A robot stands on a welded steel platform, and this piece stiffens the platform's back edge. Take the underside of the 15 mm top plate as z = 0 and the robot's slewing axis as x = y = 0; the plate ends at y = 420. The piece is welded under the plate. It meets an end tube's face at x = −575 and the ends of two cross tubes, 40 wide and 80 high, at y = 375, x = −140 and 120. A 60 mm foot boss stands at x = 196, y = 382 and must stay clear. The far foot, at x = −676, pushes up with an estimated 4 kN in a hard stop, and the pedestal's near edge is at x = −142. Keep within 90 mm below the plate. The hall is dry, and 300 are needed a year.

The foot load bends this edge by 4 kN × 0.534 m = 2.14 kN m at the pedestal. I choose a channel in 4 mm S235, 80 high and 40 wide, cut flat and bent twice at 4 mm inside radius. Its section modulus is about 14 cm³, so it would see about 155 MPa even without the plate.

The channel opens inward. Its flange edges lie at y = 375 and meet the cross tubes, while the flat web faces out at y = 415. It runs from x = −575 to 140, which leaves 26 mm to the foot boss for welding.

A notch 46 wide and 42 high passes through the lower flange and web at x = −505. The moment there is at most 4 kN × 0.194 m = 780 N m. Half the top plate, 420 × 15 mm, could carry that alone at 50 MPa.

The part in FreeCAD (millimetres):

```python
"""Back beam."""

import FreeCAD as App
import Part
from FreeCAD import Vector

BEAM_W, BEAM_H, BEAM_WALL = 40, 80, 4
BEAM_X, BEAM_Y = (-575, 140), 395
NOTCH_X, NOTCH_W, NOTCH_H = -505, 46, 42

t, edge = BEAM_WALL, BEAM_Y - BEAM_W / 2
length = BEAM_X[1] - BEAM_X[0]


def bent(box, r):
    """The box with its two long edges at the web rounded."""
    web = box.BoundBox.YMax
    bends = [e for e in box.Edges if e.BoundBox.XLength > 1 and abs(e.CenterOfMass.y - web) < 0.01]
    return box.makeFillet(r, bends)


# Channel, open towards -y, bent at inner radius t
outer = bent(Part.makeBox(length, BEAM_W, BEAM_H, Vector(BEAM_X[0], edge, -BEAM_H)), 2 * t)
inner = bent(Part.makeBox(length + 2, BEAM_W, BEAM_H - 2 * t, Vector(BEAM_X[0] - 1, edge - t, t - BEAM_H)), t)
beam = outer.cut(inner)

# Notch from below, with rounded upper corners
notch = Part.makeBox(NOTCH_W, 900, BEAM_H + NOTCH_H, Vector(NOTCH_X - NOTCH_W / 2, -450, -2 * BEAM_H))
corners = [e for e in notch.Edges if e.BoundBox.YLength > 1 and abs(e.CenterOfMass.z - (NOTCH_H - BEAM_H)) < 0.01]
notch = notch.makeFillet(8, corners)

result = beam.cut(notch).removeSplitter()
Part.show(result)
```
